- Input shaft of a robot shoulder's reducer, driven by a belt pulley.
- Datum z = 0: the bearing housing's seat; + toward the pulley.
- Drives three gears: module 1.25, 54 teeth, 20°, faces z −38 to −28, centres 48.75 mm from the axis. Free room to z −42.
- Two 6204 bearings (20 bore), z −16 to −2 and 12 to 26, a spacer between them and a 2 mm shim outside each.
- Oil seal 25 × 40 × 7, z −25.7 to −18.7, lip toward the gears. The shaft goes in from the gears' side, pulley end first.
- Pulley: bore 20, hub z 28 to 46.5, keyway for a 6 × 6 × 18 key; an M8 screw and washer clamp it and the bearings.
- 2730 rpm, both ways; 33.7 N m peak.
- Gear oil at one end, dry at the other.
- Reducer ratio, gears included: 91. Gears alone: 2.25.
- 60 a year.

A ratio of 2.25 into 54 teeth gives 24 teeth, and centres of 1.25 × 78 / 2 = 48.75 mm agree. Peak torque puts 33.7 / 0.015 / 3 = 750 N on each mesh. With reversals at 2730 rpm that calls for hard flanks on a tough core: 16MnCr5, case hardened and ground.

The shaft is turned in one piece, 85 mm long, then hobbed. The toothed end is 12 mm long, 1 mm past the gears on each side. Behind it the seal's 25 mm seat lies below the teeth's root of 26.9, so the hob runs out freely.

A 20 degree cone from 22.5 to 25 mm opens the seal's lip as the shaft goes in. The 20 mm seat has a 2 mm relief at its shoulder for the grinding wheel.

The keyway runs out at the shaft's end, so a square-ended key bears on all its 18 mm: 3370 N on 2.2 × 18 mm is 85 MPa.

The model, in CadQuery:

```python
"""Shoulder pinion."""

import math
import cadquery as cq

DRILL_POINT = 0.3  # height of a 118 degree point, in diameters
BROKEN = 0.3  # chamfer of turned edges
KEY_TIGHT = 0.02  # a keyway of P9
DRIVE_CHEEK_T = 50
MODULE, PINION, WIDTH, REAR = 1.25, 24, 10, 11
BACKLASH = 0.05
GEAR_GAP = 1
SEAL_CONE = 20
END_GAP = 0.5
SQUARE_KEY = (6, 6, 18, 3.5)  # square-ended, so that all its length bears
HUB_L = 18.5
SCREW, PITCH, SCREW_L, WASHER_T = 8, 1.25, 20, 4
SEAL, LEAD_IN = 25, 22.5
BEARING, BEARING_T, BEARING_Z = 20, 14, -16
SHIM_T, SPACER_T = 2, 14
RELIEF_W = 2
RELIEF_DEPTH = 0.3


def polar(r, angle):
    return r * math.cos(math.radians(angle)), r * math.sin(math.radians(angle))


def turned(section):
    """The solid of a section given as radius and z."""
    return cq.Workplane("XZ").polyline(section).close().revolve(360, (0, 0, 0), (0, 1, 0))


def gear_outline(plane, module, teeth):
    """Involute teeth of 20 degrees; the first points along x."""
    pitch_r = module * teeth / 2
    base_r, tip_r, root_r = pitch_r * math.cos(math.radians(20)), pitch_r + module, pitch_r - 1.25 * module

    def unwound(r):
        return math.degrees(math.tan(math.acos(base_r / r)) - math.acos(base_r / r))

    def half(r):
        return 90 / teeth - math.degrees(BACKLASH / 2 / pitch_r) + unwound(pitch_r) - unwound(r)

    step = 360 / teeth
    outline = plane.moveTo(*polar(root_r, -half(base_r)))
    for k in range(teeth):
        a = k * step
        outline = (
            outline.lineTo(*polar(base_r, a - half(base_r)))
            .threePointArc(polar(pitch_r, a - half(pitch_r)), polar(tip_r, a - half(tip_r)))
            .threePointArc(polar(tip_r, a), polar(tip_r, a + half(tip_r)))
            .threePointArc(polar(pitch_r, a + half(pitch_r)), polar(base_r, a + half(base_r)))
            .lineTo(*polar(root_r, a + half(base_r)))
            .threePointArc(polar(root_r, a + step / 2), polar(root_r, a + step - half(base_r)))
        )
    return outline.close()


mesh_z = REAR + GEAR_GAP - DRIVE_CHEEK_T  # the far face of the crank gears, from the cartridge's seat
start, teeth_end = mesh_z - GEAR_GAP, mesh_z + WIDTH + GEAR_GAP
shoulder = BEARING_Z - SHIM_T
pulley_z = BEARING_Z + 2 * BEARING_T + SPACER_T + SHIM_T
end = pulley_z + HUB_L - END_GAP
cone = shoulder - (SEAL - LEAD_IN) / 2 / math.tan(math.radians(SEAL_CONE))
tip_r = MODULE * (PINION + 2) / 2
lead = 0.5

shaft = turned([
    (0, start),
    (tip_r - lead, start),
    (tip_r, start + lead),
    (tip_r, teeth_end - BROKEN),
    (tip_r - BROKEN, teeth_end),
    (SEAL / 2, teeth_end),
    (SEAL / 2, cone),  # the cone that opens the seal's lip
    (LEAD_IN / 2, shoulder),
    (BEARING / 2 - RELIEF_DEPTH, shoulder),  # the grinding wheel runs out here
    (BEARING / 2 - RELIEF_DEPTH, shoulder + RELIEF_W),
    (BEARING / 2, shoulder + RELIEF_W),
    (BEARING / 2, end - lead),
    (BEARING / 2 - lead, end),
    (0, end),
])

# end screw
depth = SCREW_L - WASHER_T + 1.5
pilot = round(SCREW - PITCH + 0.01, 1)
pilot_depth = depth + 2 * PITCH
mouth = 1
shaft = shaft.cut(turned([
    (0, end),
    (SCREW / 2 + mouth, end),
    (SCREW / 2, end - mouth),
    (SCREW / 2, end - depth),
    (pilot / 2, end - depth),
    (pilot / 2, end - pilot_depth),
    (0, end - pilot_depth - DRILL_POINT * pilot),
]))

# teeth
blank = cq.Workplane("XY", origin=(0, 0, start)).circle(MODULE * PINION)
shaft = shaft.cut(gear_outline(blank, MODULE, PINION).extrude(teeth_end - start))

# the keyway runs out at the shaft's end, and its round end lies under the shim and the last 1 mm of the bearing
key_w, key_h, key_l, key_depth = SQUARE_KEY
slot_w = key_w - KEY_TIGHT
key_seat = cq.Plane(
    origin=(BEARING / 2 - key_depth, 0, pulley_z + (HUB_L - END_GAP) / 2),
    xDir=(0, 0, 1),
    normal=(1, 0, 0),
)
shaft = shaft.cut(cq.Workplane(key_seat).slot2D(key_l + slot_w, slot_w).extrude(key_h))

result = shaft
```
